- Carries a slotted photo sensor beside a linear axis, and can be shifted along the axis to set the switching point.
- Datum: the outer face of a slotted rail, on the slot's centre line, level with the light beam.
- Rail: the slot runs along the axis and holds a loose M3 nut.
- Sensor: its fixing tab, 3.2 thick, rests 8 below the slot's centre line. Two M3 holes go down through the tab, 9.5 along from the beam, at 8 and 14.2 out from the rail. Tab and body begin 3.4 out from the rail's face.
- Underneath, a mounting surface lies 14 below the slot's centre line.
- Overhead, the axis's moving carriage passes as low as 6 above the slot's centre line.
- Load: a 4 g sensor and the tug of its thin lead.
- 200 a year.

Two faces at right angles are needed, one against the rail and one under the sensor. One bend in laser-cut sheet gives both, so the part is an angle of DC01 steel, 21 long.

The sheet is 1.52 thick and bent to an inside radius of the same size. The curve then ends 3.04 from the rail, just short of the sensor's tab, which starts at 3.4. In 1.9 sheet the curve would reach 3.8 and lift the tab.

The shelf's top is 8 below the slot line and it reaches 18.4 out, past the second sensor hole. With M3 x 8 screws and nuts, the screws' tips end about 13 below the line and clear the surface at 14. The upright leg ends 4 above the line, 2 under the carriage.

The clamp hole is a plain 3.4 round, 9 along from the beam. Adjustment comes from the rail's slot: loosen one screw, slide, tighten.

CAD program (FreeCAD, mm):

```python
"""Sensor bracket."""

import FreeCAD as App
import Part
from FreeCAD import Vector


def grid(xs, ys, zs):
    """Every point with one of these x, y and z."""
    xs, ys, zs = (v if isinstance(v, (tuple, list)) else [v] for v in (xs, ys, zs))
    return [Vector(x, y, z) for x in xs for y in ys for z in zs]


UP = Vector(0, 0, 1)
FRONT = Vector(0, -1, 0)
CLEAR = {3: 3.4, 4: 4.5, 5: 5.5, 6: 6.6, 8: 9}  # ISO 273 medium
SENSOR_SHEET, SENSOR_SHELF, SENSOR_SIDES, SENSOR_ENDS, SENSOR_TOP, SENSOR_TAB = 1.52, -8, (3.4, 17.4), (-22, 13), 4, 3.2
SENSOR_SCREWS = grid(9.5, (8, 14.2), SENSOR_SHELF + SENSOR_TAB)
SENSOR_CLAMP = 9


def hole(shape, spots, out, d, depth):
    """Holes into the face that looks toward out."""
    return shape.cut([Part.makeCylinder(d / 2, depth, spot, out * -1) for spot in spots])


def folded(fold, xs):
    """Bent sheet along x. fold: its thickness and the corners (y, z) of its middle; the inside radius is one thickness."""
    thickness, middle = fold
    length = Vector(xs[1] - xs[0], 0, 0)
    points = [Vector(xs[0], y, z) for y, z in middle]
    ways = [(b - a).normalize() for a, b in zip(points, points[1:])]
    sides = {1: [], -1: []}
    bends = []
    for point, before, after in zip(points, ways[:1] + ways, ways + ways[-1:]):
        turn = round(before.cross(after).x)
        across = Vector(1, 0, 0).cross(before + after if turn else after) * (thickness / 2)
        for side, corners in sides.items():
            corner = point + across * side
            corners.append(corner)
            if turn:
                bends.append((corner + length * 0.5, thickness * (1 if turn == side else 2)))
    corners = sides[1] + sides[-1][::-1]
    sheet = Part.Face(Part.makePolygon(corners + corners[:1])).extrude(length)
    for center, radius in bends:
        edges = [e for e in sheet.Edges if e.CenterOfMass.distanceToPoint(center) < 1e-4]
        sheet = sheet.makeFillet(radius, edges)
    return sheet


SENSOR_FOLD = SENSOR_SHEET, [(SENSOR_SIDES[1] + 1, SENSOR_SHELF - SENSOR_SHEET / 2), (SENSOR_SHEET / 2, SENSOR_SHELF - SENSOR_SHEET / 2), (SENSOR_SHEET / 2, SENSOR_TOP)]

bracket = folded(SENSOR_FOLD, (-7, SENSOR_ENDS[1] + 1))
bracket = hole(bracket, [Vector(SENSOR_CLAMP, 0, 0)], FRONT, CLEAR[3], SENSOR_SHEET)
bracket = hole(bracket, SENSOR_SCREWS, UP, CLEAR[3], SENSOR_TAB + SENSOR_SHEET)

result = bracket
Part.show(result)
```
